Three motor studs on a flywheel's housing stay live, at up to 600 V, as long as the rotor turns. Enclose them against touch.

Heights count from a flat on the housing, angles from the right. The studs stand on a 46 mm circle at 90, 210 and 330 degrees, with tips at 58. They come out of a resin flange, 120 mm across with its face at 20, held by six bolts with 14 mm washers on a 104 mm circle, every 60 degrees from 0. M4 screws may pass through it into the housing on the same circle at 30, 150 and 270 degrees. Cables of 20 mm leave at height 45: the top one straight up, the lower two 40 degrees to either side. Their lugs have bare barrels, 20.4 mm across, that end 60 mm from the stud's axis. They are bolted on with the enclosure in place, then a flat lid goes on with M4 screws. Cooling fins begin 95 mm below the centre. 300 a year.

Metal near live studs would need its own clearances and an earth, so the box is insulating. For 300 a year an injection mould is out of proportion; epoxy cast under vacuum in a simple two-part mould gives the same shape.

The box is a round tray, 172 mm across, which stays 9 mm above the fins. Its floor lies on the flange at 20 and its rim at 62, so the lid clears the stud tips by 4 mm. Floor and wall are 3 mm, and the wall leans by 1.5 mm to leave the mould.

A 90 mm opening frees the studs, and 18 mm clearances let the flange's bolts stay tight underneath. Three cable slots are open at the rim, so cables with their lugs on are laid in from the front. The top slot can't keep fingers off a bare barrel: the top lug's ends 23 + 60 = 83 mm from the centre, only 2.4 mm inside the wall's outer face, and above it the slot is open for 6.4 mm up to the lid. So the cables' designer is asked for a heat-shrink sleeve for 1000 V, at most 1 mm thick, over each of the three barrels and the first 20 mm of its cable. A sleeved barrel is up to 22.4 mm across, too thick for a slot of 21 mm, so the slots (BOX_SLOT) are 24 mm. The lower two barrels end 15 mm short of the wall, but they need their sleeves too, for slots this wide leave a finger more room beside a bare cable. Three ribbed bosses hold brass M4 inserts, cast in because threads in epoxy would chip.

CAD program (CadQuery, mm):

```python
"""Terminal box."""

import math
import cadquery as cq

CLEAR = {3: 3.4, 4: 4.5, 5: 5.5, 6: 6.6, 8: 9, 10: 11, 12: 13.5, 16: 17.5}
POWER_FLANGE = 20
POWER_SCREWS = (104, 6)
POWER_STUDS = (46, 3, 90)
STUD_FACE = 35
BOX_D, BOX_TOP, BOX_WALL, BOX_DRAFT, BOX_EYE, BOX_SLOT, BOX_WAYS = 172, 62, 3, 1.5, 90, 24, (0, 120, 240)  # the slots take the lugs' barrels in their sleeves, 22.4 across
BOX_SCREWS, BOX_LID_SCREWS, BOX_INSERT = (POWER_SCREWS[0], 3, 30), (144, 3, BOX_WAYS[0]), (5, 8)
LUG_TURNS, LUG_AXIS = (0, 40, -40), 10.4  # the top stud's cable leaves upward, the other two fan out beside it


def circle(d, n, start=0):
    turns = [math.radians(start + k * 360 / n) for k in range(n)]
    return [(d / 2 * math.cos(t), d / 2 * math.sin(t)) for t in turns]


def rod(d, z0, z1, at):
    return cq.Workplane("XY", origin=(0, 0, z0)).pushPoints(at).circle(d / 2).extrude(z1 - z0)


def turned(*profile):
    """A profile of (radius, z) revolved about z; a third number rounds that corner."""
    points = [corner[:2] for corner in profile]
    section = cq.Sketch().polygon(points + points[:1])
    for r, z, size in (corner for corner in profile if len(corner) > 2):
        section = section.vertices(cq.selectors.NearestToPointSelector((r, z, 0))).fillet(size).reset()
    return cq.Workplane("XZ").placeSketch(section).revolve(360, (0, 0, 0), (0, 1, 0))


floor, inside = POWER_FLANGE + BOX_WALL, BOX_D / 2 - BOX_WALL
box = turned((BOX_EYE / 2, POWER_FLANGE), (BOX_D / 2 - BOX_DRAFT, POWER_FLANGE, 1.5 * BOX_WALL), (BOX_D / 2, BOX_TOP),
             (inside, BOX_TOP), (inside - BOX_DRAFT, floor, BOX_WALL / 2), (BOX_EYE / 2 + 0.2, floor))

boss = turned((0, floor - 1), (8, floor - 1), (8, floor), (6.5, floor, 1), (5.5, BOX_TOP), (0, BOX_TOP))
boss = boss.translate((BOX_LID_SCREWS[0] / 2, 0, 0))
rib = (  # rib to the wall
    cq.Workplane("XY", origin=(BOX_LID_SCREWS[0] / 2, 0, floor))
    .rect(11.5, 2.2, centered=(False, True))
    .extrude(BOX_TOP - floor - 6, taper=0.7)
)
# the ribs are rounded where they run into the boss and the wall, not along their top
for way, (x, y) in zip(BOX_WAYS, circle(BOX_LID_SCREWS[0] + 17, 3)):
    joints = cq.selectors.BoxSelector((x - 4, y - 4, POWER_FLANGE), (x + 4, y + 4, BOX_TOP))
    box = (
        box.union(boss.rotate((0, 0, 0), (0, 0, 1), way))
        .union(rib.rotate((0, 0, 0), (0, 0, 1), way))
        .edges(joints - cq.selectors.TypeSelector("LINE"))
        .fillet(BOX_WALL / 4)
    )

box = box.cut(rod(BOX_INSERT[0], BOX_TOP - BOX_INSERT[1], BOX_TOP, circle(*BOX_LID_SCREWS)))  # the lid's inserts are cast in
box = box.cut(rod(18, POWER_FLANGE, floor, circle(*POWER_SCREWS)))  # clear of the feedthrough's bolts
box = box.cut(rod(CLEAR[4], POWER_FLANGE, floor, circle(*BOX_SCREWS)))

slot = cq.Sketch().trapezoid(BOX_SLOT + 4, 30, 85, angle=180).vertices("<Y").fillet(BOX_SLOT / 2 - 1).reset()
notch = (
    cq.Workplane("XZ", origin=(0, BOX_EYE / 2, STUD_FACE + LUG_AXIS - BOX_SLOT / 2 + 30 / 2))
    .placeSketch(slot)
    .extrude(-BOX_EYE / 2)
)
for (x, y), turn in zip(circle(*POWER_STUDS), LUG_TURNS):
    box = box.cut(notch.rotate((0, 0, 0), (0, 0, 1), turn).translate((x, y, 0)))

result = box
```
